Design the openwork centrepiece of a forehead pendant, 2,000 a year. It shows fourteen flat-backed oval cabochons, all 1.5 mm high and varying by 0.1 mm: one clear 6 × 4 in the middle, four pink 4 × 3 around it and nine turquoise 4 × 3 as a border.

The datum is the centre of the middle stone's back. Above, on the axis, the part hangs on a 0.8 mm wire loop with a 1.7 mm bore, standing square to the face.

Below, three similar loops are brazed on, each by a flat 0.74 mm wide, and each carries a drop. One is on the axis at the lower edge. The others are rooted 8.2 mm to either side and 8.6 mm down, and slant outward by 25°. Any drop may be snagged with 5 N.

The pendant may be 32 mm wide. Stones are not set by hand with tools. Our castings need 1 mm in free walls and floors. The back lies on damp skin.

Fourteen separate cups would mean 28,000 to solder each year, so the medallion is one lost-wax casting in CC754S brass. All cups, ribs and ties rise along one pull, without undercuts.

That alloy cannot stay, though. CC754S holds 0.5 to 2.5% lead, and every part of a piece of jewellery sold in the EU must hold less than 0.05%, plated or not. Before the medallion is made, the alloy must change to a lead-free casting brass or silicon bronze, certified below 0.05% lead. The model below does not have this change yet: it names no alloy.

Every cup has a 1.0 mm floor and a seat 0.15 mm larger all round than its stone. Its rim is 0.6 mm wide, only 0.5 mm high and rounded along its outer edge, to help it fill. The border cups are horseshoes and the pink ones pointed petals.

A 17.2 × 13.5 mm oval ring ties the cups together. Outside it runs a low web 1.15 mm thick, with short ties between cups. Four curved struts, 0.6 mm wide, stand on feet of 1.1 mm, again to help them fill.

The eye lies in the plane of the face, 1.1 mm thick with a 1.4 mm bore, and a 2.4 mm wide web leads its pull into the frame. Two small pads give the slanting loops a square, flat seat.

The model, in CadQuery:

```python
"""Medallion."""

import cadquery as cq

SMALL = (4, 3, 1.5)
CENTRE = (6, 4, 1.5)
ROOM = 0.15
WALL, SHOULDER_R = 0.6, 0.55
EDGE_R, COVE_R = 0.2, 0.15  # top edges; the foot of a seat
FLOOR = 1.0  # the least that fills; every stone has a closed back, which seals its foil and takes the glue
EYE_R, EYE_WIRE = 1.25, 1.1  # a cast eye of 0.8 would not fill
CUP_Z, RING_Z, WEB_Z = 0.5, 0.4, 0.15  # medallion: top of the cups, of the ring and struts, of the web
CUP_L, CUP_HALF, CUP_CORNER_R = SMALL[0] + 2 * (ROOM + WALL), SMALL[1] / 2 + ROOM + WALL, 0.6
BORDER = [(3.2, 8.3, -12), (8.7, 5.05, -50), (10.3, -1.8, -98), (6.2, -7.2, -151), (0, -8.7, 180)]  # x, y, turn
PETAL, PETAL_L = (5.0, 2.9, -46), 7.0
RING, WEB = (17.2, 13.5), (18.6, 16.4)
STRUT = [(0.35, 2.5), (1.0, 4.2), (2.8, 5.1)]
STRUT_FOOT = 1.1  # each strut stands on a wider foot, so that it fills
BEAD_Y, BEAD_D, BEAD_TOP_R = 4.65, 1.1, 0.5
TIES = [(5.8, 0, 0, 2.2, 1.6), (3.3, 1.5, 45, 1.2, 1.7), (3.1, 5.5, -20, 1.8, 1.2), (7.5, 1.8, 15, 1.2, 1.6),
        (0, 3.9, 0, 1.7, 1.2)]  # x, y, turn, size
MEDALLION_EYE_Y, EYE_WEB = 10.95, (2.4, 1.8)
DROP_LOOPS = [(-8.2, -8.6, -25), (0, BORDER[-1][1] - CUP_HALF, 0), (8.2, -8.6, 25)]
PAD = (1.3, 1.2, 0.3)  # a flat seat for each slanting loop: size and corner radius


def oval(size, grow=0.0):
    """The two radii of an oval."""
    return size[0] / 2 + grow, size[1] / 2 + grow


def base():
    """A workplane at the back of the medallion."""
    return cq.Workplane("XY", origin=(0, 0, -FLOOR))


def both_sides(places):
    """The places (x, y, turn) with their mirror images about the y axis."""
    return [cq.Location((side * x, y, 0), (0, 0, 1), side * turn)
            for x, y, turn in places for side in ((1, -1) if x else (1,))]


def four_ways(x, y, turn):
    return both_sides([(x, side * y, side * turn) for side in ((1, -1) if y else (1,))])


def add_at(body, part, places):
    for place in places:
        body = body.union(part.val().moved(place))
    return body


def eye(y):
    torus = cq.Workplane(obj=cq.Solid.makeTorus(EYE_R, EYE_WIRE / 2))
    return torus.rotate((0, 0, 0), (0, 0, 1), -90).translate((0, y, 0))


def seat(stone):
    """The room for a stone, down to the floor that it is glued to."""
    return cq.Workplane("XY").ellipse(*oval(stone, ROOM)).extrude(stone[2]).edges("<Z").fillet(COVE_R)


def cup(blank, stone):
    """A cup with a floor and a rounded rim; its stone rests on z = 0."""
    return blank.edges(">Z").fillet(SHOULDER_R).cut(seat(stone))


def struts(width, top, edge_r=0.0):
    """The four curved struts, with round ends."""
    strut = base().moveTo(*STRUT[0]).threePointArc(*STRUT[1:]).offset2D(width / 2).extrude(FLOOR + top)
    if edge_r:
        strut = strut.edges(">Z").fillet(edge_r)
    return strut.mirror("YZ", union=True).mirror("XZ", union=True)


centre = base().ellipse(*oval(CENTRE, ROOM + WALL)).extrude(FLOOR + CUP_Z)
horseshoe = (
    base()
    .moveTo(CUP_L / 2, 0)
    .ellipseArc(CUP_L / 2, CUP_HALF, 0, 180)
    .lineTo(-CUP_L / 2, -CUP_HALF)
    .lineTo(CUP_L / 2, -CUP_HALF)
    .close()
    .extrude(FLOOR + CUP_Z)
    .edges("|Z").edges("<Y").fillet(CUP_CORNER_R)
)
petal = (
    base()
    .moveTo(-PETAL_L / 2, 0)
    .threePointArc((0, CUP_HALF), (PETAL_L / 2, 0))
    .threePointArc((0, -CUP_HALF), (-PETAL_L / 2, 0))
    .close()
    .extrude(FLOOR + CUP_Z)
    .edges("|Z").fillet(CUP_CORNER_R)
)

# oval ring, struts, pads and beads
medallion = (
    base()
    .ellipse(*oval(RING))
    .ellipse(*oval(RING, -WALL))
    .extrude(FLOOR + RING_Z)
    .edges(">Z").fillet(EDGE_R)
)
medallion = medallion.union(struts(WALL, RING_Z, EDGE_R))
pad = (
    base()
    .center(0, PAD[1] / 2)
    .rect(PAD[0], PAD[1])
    .extrude(FLOOR + RING_Z)
    .edges("|Z").fillet(PAD[2])
    .edges(">Z").fillet(EDGE_R)
)
medallion = add_at(medallion, pad, both_sides(DROP_LOOPS[2:]))
beads = (
    base()
    .pushPoints([(0, BEAD_Y), (0, -BEAD_Y)])
    .circle(BEAD_D / 2)
    .extrude(FLOOR + CUP_Z)
    .edges(">Z").fillet(BEAD_TOP_R)
)
medallion = medallion.union(beads)

# low web outside the ring, feet of the struts, and ties between the cups
web = base().ellipse(*oval(WEB)).ellipse(*oval(RING, -WALL / 2)).extrude(FLOOR + WEB_Z)
web = web.union(struts(STRUT_FOOT, WEB_Z))
web = web.union(
    base().center(0, MEDALLION_EYE_Y - EYE_R - EYE_WEB[1] / 2).rect(*EYE_WEB).extrude(FLOOR + WEB_Z)
)
for x, y, turn, *size in TIES:
    web = add_at(web, base().rect(*size).extrude(FLOOR + WEB_Z), four_ways(x, y, turn))
medallion = medallion.union(web)

# cups, let into the frame to the middle of their walls
small_room = base().ellipse(*oval(SMALL, ROOM + WALL / 2)).extrude(2 * FLOOR)
for place in both_sides(BORDER) + four_ways(*PETAL):
    medallion = medallion.cut(small_room.val().moved(place))
medallion = medallion.cut(base().ellipse(*oval(CENTRE, ROOM + WALL / 2)).extrude(2 * FLOOR))
medallion = add_at(medallion, cup(horseshoe, SMALL), both_sides(BORDER))
medallion = add_at(medallion, cup(petal, SMALL), four_ways(*PETAL))
medallion = medallion.union(cup(centre, CENTRE))
medallion = medallion.union(eye(MEDALLION_EYE_Y))

result = medallion
```
